- Brings the motor's torque onto the countershaft of an enclosed gearbox.
- Pinion that drives it: 27 teeth, module 2, 20° pressure angle, 17.15° left-hand helix, no profile shift, 30 mm wide, at 90 mm centres. The wheel must turn 2.185 times slower.
- Seat: 28 mm ground shaft. The wheel is clamped between a spacer and a 36 mm shoulder that stand 36 mm apart; the mesh is centred 13 mm from the spacer.
- Key: 8 mm wide, 7 high, 3 mm of it in the wheel.
- Peak torque 142 Nm, both directions, 640 rpm, running deep in oil.
- No finishing of flanks after hardening is possible in this shop. 1,500 are needed each year.

Slowing a 27-tooth pinion 2.185 times takes 59 teeth, with a right-hand helix. The blank is turned from bar in 31CrMoV9, broached and hobbed. Nitriding then hardens the teeth without a quench, so they need no grinding; only the bore is ground afterwards.

The teeth are 26 mm wide, centred 13 mm from the spacer, so their front face lies against it. A hub of 50 mm diameter fills the other 10 mm up to the shoulder. The hub is there for the key. In 26 mm only a 25 mm key would fit, and it would bear 10,160 N/(3 × 17 mm) = 199 MPa. The 36 mm length takes a 32 mm key and brings that down to 141 MPa.

The disc is left solid, which keeps it to plain turning.

The part in build123d (millimetres):

```python
"""First wheel."""

from math import acos, atan, cos, degrees, pi, radians, sin, tan
from build123d import *

CENTRES = 90
PINION_1, WHEEL_1 = (2, 27, 30, -1, 0), (2, 59, 26, 1, 0)
PINION_2, WHEEL_2 = (2.5, 16, 54, 1, 0.35), (2.5, 54, 50, -1, -0.35)
HELIX = {a[0]: degrees(acos(a[0] * (a[1] + b[1]) / 2 / CENTRES)) for a, b in ((PINION_1, WHEEL_1), (PINION_2, WHEEL_2))}
PRESSURE_ANGLE, TOOTH_CHAMFER = 20, 1
BACKLASH = 0.08  # off each gear; the pinions' crowning and tip relief of 0.01 are not drawn
HUB_1 = (50, 10)
MESH_1 = 18
WHEEL_1_KEY = (8, 7, 32, 4, 3.3)
COUNTER_Z = -18
CHAMFER = 1
COUNTER_KEYS = [(WHEEL_1_KEY, 28, MESH_1 + HUB_1[1] / 2 + 0.5 - COUNTER_Z)]


def polar(r, angle, about=(0, 0)):
    return about[0] + r * cos(radians(angle)), about[1] + r * sin(radians(angle))


UP = (Align.CENTER, Align.CENTER, Align.MIN)


def turned(points, mode=Mode.ADD):
    """A body of revolution from (radius, z) points."""
    with BuildSketch(Plane.XZ) as section:
        Polygon(*points, align=None)
    return revolve(section.sketch, Axis.Z, mode=mode)


def pitch_radius(gear):
    return gear[0] * gear[1] / 2 / cos(radians(HELIX[gear[0]]))


def lead(gear):
    return gear[3] * 2 * pi * pitch_radius(gear) / tan(radians(HELIX[gear[0]]))


def gear_profile(gear, hub=(0, 0)):
    """Outside of a gear blank, from the face without a hub."""
    tip, width = pitch_radius(gear) + gear[0] * (1 + gear[4]), gear[2]
    rim = [(tip - TOOTH_CHAMFER, 0), (tip, TOOTH_CHAMFER), (tip, width - TOOTH_CHAMFER), (tip - TOOTH_CHAMFER, width)]
    r, end = hub[0] / 2, width + hub[1]
    return rim + [(r + 1, width), (r, width + 1), (r, end - CHAMFER), (r - CHAMFER, end)] * bool(r)


def teeth(gear):
    """Involute helical teeth from z = 0 to the face width, one of them on +X at z = 0."""
    module, count, width, _, shift = gear
    r = pitch_radius(gear)
    angle = atan(tan(radians(PRESSURE_ANGLE)) / cos(radians(HELIX[module])))
    base, root, tip = r * cos(angle), r + (shift - 1.25) * module, r + (shift + 1.05) * module
    start = max(base, root + 0.45 * module)
    half = lambda radius: degrees((pi / 2 + 2 * shift * tan(radians(PRESSURE_ANGLE))) / count - BACKLASH / 2 / r + tan(angle) - angle - tan(acos(base / radius)) + acos(base / radius))
    flank = [(root + up * module, half(start) + degrees((out + 1.3 / count) * module / root)) for up, out in ((0, 0.29), (0.12, 0.07))]  # the hob's root radius
    flank += [(radius, half(radius)) for radius in (start + (tip - start) * k / 5 for k in range(6))]
    with BuildSketch(mode=Mode.PRIVATE) as section:
        with BuildLine():
            for turn in (360 * k / count for k in range(count)):
                rise = Spline([polar(radius, turn - a) for radius, a in flank])
                fall = Spline([polar(radius, turn + a) for radius, a in flank])
                Line(rise @ 1, fall @ 1)
                Line(fall @ 0, polar(root, turn + 360 / count - flank[0][1]))
        make_face()
    return Solid.extrude_linear_with_rotation(section.face(), (0, 0, 0), (0, 0, width), 360 * width / lead(gear))


gear = WHEEL_1
hub = HUB_1
d = COUNTER_KEYS[0][1]
key = WHEEL_1_KEY

with BuildPart() as part:
    length, r, c = gear[2] + hub[1], d / 2, CHAMFER
    turned([(r + c, 0), *gear_profile(gear, hub), (r + c, length), (r, length - c), (r, c)])
    with BuildPart(mode=Mode.INTERSECT):
        add(teeth(gear))
        if hub[1]:
            with Locations((0, 0, gear[2])):
                Cylinder(hub[0] / 2 + 2, hub[1], align=UP)
    Box(r + key[4], key[0], length, align=(Align.MIN, Align.CENTER, Align.MIN), mode=Mode.SUBTRACT)

result = part.part
```
